- Closes the lower edge round one end of a pallet carrier and carries its bumper. Two per machine, 240 a year.
- Datum: machine centre, heights from the floor.
- Frame wall behind: end face at y 1,028, sides at x ±528, corners cut 122.
- Brackets join the skirt to that wall. Their M6 cap screws, at height 92, sit at x ±35 on the end and y 732 on both sides, and are tightened from outside.
- Bumper rail below, top at 68: outer edge at x ±602 and y 1,102, corner radius 80. M5 threads at (0, 1,092), (±355, 1,092) and (±592, 732).
- Side skirts begin at y 680. Bumper leads enter at those seams.
- A laser scanner looks out at height 172; stay 50 mm below.
- Light knocks.

The skirt has to fill the space between frame and bumper but leave the scanner's view open. Its shelf lies at 113 mm, 59 below the scan plane, and stops 1 mm short of the frame wall.

It is laser-cut from 2 mm DC01 and bent. The shelf is one flat piece round the whole end. Three walls fold down from it, and each ends in an 18 mm foot that lies on the bumper rail.

The corners have a radius of 80, and a wall cannot be folded along a curved edge. So the walls stop 2 mm short of the curve, and each corner stays open for a separate rolled strip.

Four holes of 18 mm let a key reach the bracket screws. A fifth, in the shelf at (480, 990), reaches no screw; a plug closes it, like the others. The rail's holes are 6.5 mm for M5, so the rail can be set before tightening. Notches at both seams, 10 mm high, let the bumper leads in.

The model, in CadQuery:

```python
"""End skirt."""

import math
import cadquery as cq

SEAM_Y, SEAM = 680, 0.5  # where end and side skirts meet; each stands back by SEAM
SKIRT_X, SKIRT_Y, SKIRT_R, SKIRT_T, SKIRT_BEND = 580, 1080, 80, 2, 2
SKIRT_TOP, SKIRT_Z, SKIRT_FOOT, SKIRT_NOTCH = 113, 68, 18, (20, 10)
PLUG_D = 18
PLUG_Z = 92
PLUG_LEG_Y = 732
PLUG_END_X = 35
SHELF_PLUG, SHELF_SEAM = (480, 990), 0.3
RAIL_SCREW = 12
RAIL_END_X = (-355, 0, 355)
CORE_X = 528
CORE_Y = 1028
CORE_CUT = 122
FLOAT = {4: 5.5, 5: 6.5, 6: 7.5, 10: 12.5}  # where a piece is set before its screws are tightened
SIDES = (-1, 1)


def level(z):
    return cq.Workplane("XY", origin=(0, 0, z))


END_RAIL_SCREWS = [(x, SKIRT_Y + RAIL_SCREW) for x in RAIL_END_X] + [(s * (SKIRT_X + RAIL_SCREW), PLUG_LEG_Y) for s in SIDES]

y0, fold, relief = SEAM_Y + SEAM, SKIRT_T + SKIRT_BEND, 2
cx, cy = SKIRT_X - SKIRT_R, SKIRT_Y - SKIRT_R


def skirt_section(plane, wall):
    """Shelf, wall and foot."""
    foot, shelf = SKIRT_Z + SKIRT_T, wall - 2 * fold
    return (
        plane.moveTo(wall + SKIRT_FOOT, SKIRT_Z)
        .lineTo(wall + SKIRT_FOOT, foot)
        .lineTo(wall + SKIRT_BEND, foot)
        .tangentArcPoint((wall, foot + SKIRT_BEND), relative=False)
        .lineTo(wall, SKIRT_TOP - fold)
        .tangentArcPoint((wall - fold, SKIRT_TOP), relative=False)
        .lineTo(shelf, SKIRT_TOP)
        .lineTo(shelf, SKIRT_TOP - SKIRT_T)
        .lineTo(wall - fold, SKIRT_TOP - SKIRT_T)
        .tangentArcPoint((wall - SKIRT_T, SKIRT_TOP - fold), relative=False)
        .lineTo(wall - SKIRT_T, SKIRT_Z + fold)
        .tangentArcPoint((wall + SKIRT_BEND, SKIRT_Z), relative=False)
        .close()
    )


SHELF_SEAMS = [((CORE_X - CORE_CUT, CORE_Y + 2), (CORE_X - CORE_CUT, SKIRT_Y - 5)), ((CORE_X + 2, CORE_Y - CORE_CUT), (SKIRT_X - 5, CORE_Y - CORE_CUT))]

shelf = (
    cq.Workplane("XY", origin=(0, y0, SKIRT_TOP - SKIRT_T))
    .box(2 * (SKIRT_X - fold), SKIRT_Y - fold - y0, SKIRT_T, centered=(True, False, False))
    .edges("|Z and >Y")
    .fillet(SKIRT_R)
)
corner = (
    level(SKIRT_TOP - SKIRT_T)
    .moveTo(cx, cy)
    .lineTo(cx + SKIRT_R, cy)
    .threePointArc((cx + SKIRT_R * math.sqrt(0.5), cy + SKIRT_R * math.sqrt(0.5)), (cx, cy + SKIRT_R))
    .close()
    .extrude(SKIRT_T)
)
core = [(CORE_X + 1, y0), (CORE_X + 1, CORE_Y - CORE_CUT + 1), (CORE_X - CORE_CUT + 1, CORE_Y + 1)]
opening = (
    level(SKIRT_TOP - SKIRT_T)
    .polyline(core + [(-x, y) for x, y in reversed(core)])
    .close()
    .extrude(SKIRT_T)
)
end = skirt_section(cq.Workplane("YZ", origin=(relief - cx, 0, 0)), SKIRT_Y).extrude(2 * (cx - relief))
leg = skirt_section(cq.Workplane("XZ", origin=(0, y0, 0)), SKIRT_X).extrude(-(cy - relief - y0))

skirt = (
    shelf.union(corner)
    .union(corner.mirror("YZ"))
    .cut(opening)
    .union(end)
    .union(leg)
    .union(leg.mirror("YZ"))
)

# half of the notch at each seam, where the bumper's leads go in
skirt = skirt.cut(
    level(SKIRT_Z)
    .pushPoints([(s * (SKIRT_X + (SKIRT_FOOT - 5) / 2), SEAM_Y) for s in SIDES])
    .rect(SKIRT_FOOT + 5, 2 * SKIRT_NOTCH[0])
    .extrude(SKIRT_NOTCH[1])
)

# plug holes through both legs, the end and the shelf
skirt = (
    skirt.cut(cq.Workplane("YZ").moveTo(PLUG_LEG_Y, PLUG_Z).circle(PLUG_D / 2).extrude(SKIRT_X, both=True))
    .cut(
        cq.Workplane("XZ", origin=(0, SKIRT_Y - SKIRT_T, 0))
        .pushPoints([(s * PLUG_END_X, PLUG_Z) for s in SIDES])
        .circle(PLUG_D / 2)
        .extrude(-SKIRT_T)
    )
    .cut(level(SKIRT_TOP - SKIRT_T).moveTo(*SHELF_PLUG).circle(PLUG_D / 2).extrude(SKIRT_T))
)

for (xa, ya), (xb, yb) in SHELF_SEAMS:  # the seams round the shelf under the scanner are engraved
    skirt = skirt.cut(
        cq.Workplane("XY", origin=(xa, ya, SKIRT_TOP - SHELF_SEAM))
        .box(xb - xa + SHELF_SEAM, yb - ya + SHELF_SEAM, SHELF_SEAM, centered=False)
    )

skirt = skirt.cut(level(SKIRT_Z).pushPoints(END_RAIL_SCREWS).circle(FLOAT[5] / 2).extrude(SKIRT_T))

result = skirt
```
